This part turns a robot's tray from level to 70 degrees at up to 200 degrees a second, with a peak torque of 20 Nm; a soft stop ends the swing at 72. Seen along the tilt axis with the tray level, 0 degrees pointing inboard and angles rising upward, the driving pinion (18 teeth, module 1.5, 12 mm wide) stands 67.5 mm away at -24 degrees. The part rides on a 12 mm shaft with a 4 mm key at 0 degrees, and a steel arm lies against its rear face with two 5.5 mm holes at (23, -13) and (13, -23) mm. A 12 mm round buffer waits at radius 28, at 71.9 degrees, and a Hall switch at radius 40, at -104 degrees, must see metal only near level. Arm and bearing leave 9.5 mm plus a 5.5 mm spacer between them; the yearly need is 2,500.

A centre distance of 67.5 with 18 teeth at module 1.5 leaves 72 teeth for this gear, a 4:1 step. A full wheel would be wasted on 72 degrees of swing. I keep 19 teeth, which leaves nearly two beyond the mesh at each end.

The two straight flanks do work as well. The upper one, at -12.5 degrees, meets the buffer after exactly 72 degrees. The lower one, at -107.5, slides off the Hall switch soon after the tray lifts.

Peak tooth force is 20 / 0.054 = 370 N. On a 9.5 mm face that is about 60 MPa at the root, easy for C45. The blank is laser-cut and hobbed on its bore, and the teeth are induction hardened against wear. Both faces are ground, since the thickness sets the arm's place on the shaft. Two M5 threads take the arm's screws, so most of the torque goes straight into the arm and not through the key.

The model, in CadQuery:

```python
"""Sector gear."""

import math
import cadquery as cq

SECTOR_SCREWS = [(23, -13), (13, -23)]
TILT_BEARING = (12, 28, 8)  # 6001
MODULE = 1.5
SECTOR_TEETH = 72
BACKLASH = 0.08
SECTOR_T = 9.5
SECTOR_HUB_R, SECTOR_FROM, SECTOR_TO = 14, -21, -3  # the last two: its first and last tooth, counted from the keyway
SECTOR_FILLET = 5
KEY_DEPTH = {3: (1.8, 1.4), 4: (2.5, 1.8)}  # DIN 6885: in the shaft, in the hub
TOOTH = 360 / SECTOR_TEETH


def polar(r, angle):
    return r * math.cos(math.radians(angle)), r * math.sin(math.radians(angle))


def keyway(bore, key):
    """A hub's keyway, right through."""
    return cq.Workplane("XY").box(bore / 2 + KEY_DEPTH[key][1], key, 100, centered=(False, True, True))


def spur_teeth(teeth, first, last):
    """The edges of involute teeth at 20 degrees, from the gap before the first to the gap after the last; tooth 0 lies on +x."""
    pitch = MODULE * teeth / 2
    base, tip, root = pitch * math.cos(math.radians(20)), pitch + MODULE, pitch - 1.25 * MODULE
    involute = lambda r: math.sqrt(max((r / base) ** 2 - 1, 0)) - math.acos(min(base / r, 1))
    half = lambda r: math.degrees((math.pi * MODULE / 2 - BACKLASH) / (2 * pitch) + involute(pitch) - involute(r))
    low, step, edges = root + 0.3 * MODULE, 360 / teeth, []
    radii = [low + (tip - low) * f for f in (0, 0.2, 0.4, 0.6, 0.8, 1)]
    foot = half(low) + math.degrees(0.3 * MODULE / root)
    for k in range(first, last + 1):
        for side in (-1, 1):
            at = lambda r, angle: cq.Vector(*polar(r, k * step + side * angle))
            edges += [
                cq.Edge.makeLine(at(root, step / 2), at(root, foot)),
                cq.Edge.makeTangentArc(at(root, foot), at(root, foot) - at(root, step / 2), at(low, half(low))),
                cq.Edge.makeSpline([at(r, half(r)) for r in radii]),
            ]
        edges.append(cq.Edge.makeThreePointArc(*(cq.Vector(*polar(tip, k * step + a)) for a in (-half(tip), 0, half(tip)))))
    return edges


SECTOR_EDGES = ((SECTOR_FROM - 0.5) * TOOTH, (SECTOR_TO + 0.5) * TOOTH)


def sector_outline():
    """The sector with its hub, the corners between them filleted."""
    root = MODULE * (SECTOR_TEETH / 2 - 1.25)
    reach = SECTOR_HUB_R + SECTOR_FILLET  # from the axis to a fillet's centre
    turn = math.degrees(math.asin(SECTOR_FILLET / reach))
    edges, hub = spur_teeth(SECTOR_TEETH, SECTOR_FROM, SECTOR_TO), []
    for a, side in zip(SECTOR_EDGES, (-1, 1)):
        end = cq.Vector(*polar(root, a))
        start = cq.Vector(*polar(math.sqrt(reach**2 - SECTOR_FILLET**2), a))
        hub.append(cq.Vector(*polar(SECTOR_HUB_R, a + side * turn)))
        edges += [cq.Edge.makeLine(end, start), cq.Edge.makeTangentArc(start, start - end, hub[-1])]
    back = cq.Vector(*polar(SECTOR_HUB_R, sum(SECTOR_EDGES) / 2 + 180))
    edges.append(cq.Edge.makeThreePointArc(hub[0], back, hub[1]))
    return cq.Wire.assembleEdges(edges)


result = (
    cq.Workplane("XY")
    .newObject([sector_outline()])
    .toPending()
    .extrude(SECTOR_T)
    .faces(">Z")
    .workplane(origin=(0, 0, 0))
    .hole(TILT_BEARING[0])
    .pushPoints(SECTOR_SCREWS)
    .hole(5)
    .cut(keyway(TILT_BEARING[0], 4))
)
```
